This is the fixed half of a reversing switch for a 3 V toy motor: 0.35 A running, 1.2 A for a moment when stalled. Datum: the middle of the switch, x along the slider's travel.

A slider above stops at x = -5, 0 and +5 mm. It carries two bridges, at y = ±4.5. Each bridge has two feet, 10 mm either side of the slider's middle. The outer positions must connect the poles in opposite senses; the middle one must open both. Contacts are bought brass rivets, 2 mm in the shank, with heads 3.5 across.

The slider also holds a 2.5 mm ball at its middle, pressed down with 2 N at y = 0. Your piece must give it three places to drop into, each released by 2 to 5 N.

It lies over a 36 x 15.8 mm opening in the case, for the wiring, and inside a cover that measures 49.4 x 17.4 mm with 2.7 mm corners. 50,000 a year.

The feet stand at -15 and +5 with the slider at one end, and at -5 and +15 at the other. So each row needs four rivets, at x = ±5 and ±15. In the middle position the feet are at ±10, over 3 mm from any rivet head, and both poles are open. Crossed jumpers between the outer rivets then reverse the motor.

The plate must insulate and take riveting, so I choose phenolic laminate, 0.8 mm thick. It is pierced and blanked in a die, holes first: at 50,000 a year that costs far less than a laser, which would also char the edges, and char conducts. The narrowest web, between a ball hole and a rivet hole, is 2.6 mm, over three times the thickness, so it bears punching. At 49 x 17 mm it has 0.2 mm of play a side in the cover, and rests on the case by 6.5 mm at the ends and 0.6 mm along the sides.

Three 1.7 mm holes at x = -5, 0 and +5 catch the ball. It sinks in by 0.33 mm and touches the edge at 43°. With friction of 0.3, the push to leave is 2 N x tan(43° + 17°), about 3.5 N. No separate detent is needed.

CAD program (FreeCAD, mm):

```python
"""Switch plate."""

import FreeCAD as App
import Part
from FreeCAD import Vector

RIVET_HOLE = 2.1
THROW = 10
BOARD = (49, 17, 0.8)
BOARD_CORNER = 2.6
POLE_Y = 4.5
NOTCH_D = 1.7

RIVETS_AT = [(x, y) for x in (-1.5 * THROW, -THROW / 2, THROW / 2, 1.5 * THROW) for y in (-POLE_Y, POLE_Y)]
NOTCHES_AT = [(x, 0) for x in (-THROW / 2, 0, THROW / 2)]

plate = Part.makeBox(*BOARD, Vector(-BOARD[0] / 2, -BOARD[1] / 2, 0))
corners = [e for e in plate.Edges if e.BoundBox.ZLength > BOARD[2] / 2]
plate = plate.makeFillet(BOARD_CORNER, corners)

holes = [Part.makeCylinder(RIVET_HOLE / 2, BOARD[2] + 2, Vector(x, y, -1)) for x, y in RIVETS_AT]
holes += [Part.makeCylinder(NOTCH_D / 2, BOARD[2] + 2, Vector(x, y, -1)) for x, y in NOTCHES_AT]

result = plate.cut(holes)
Part.show(result)
```
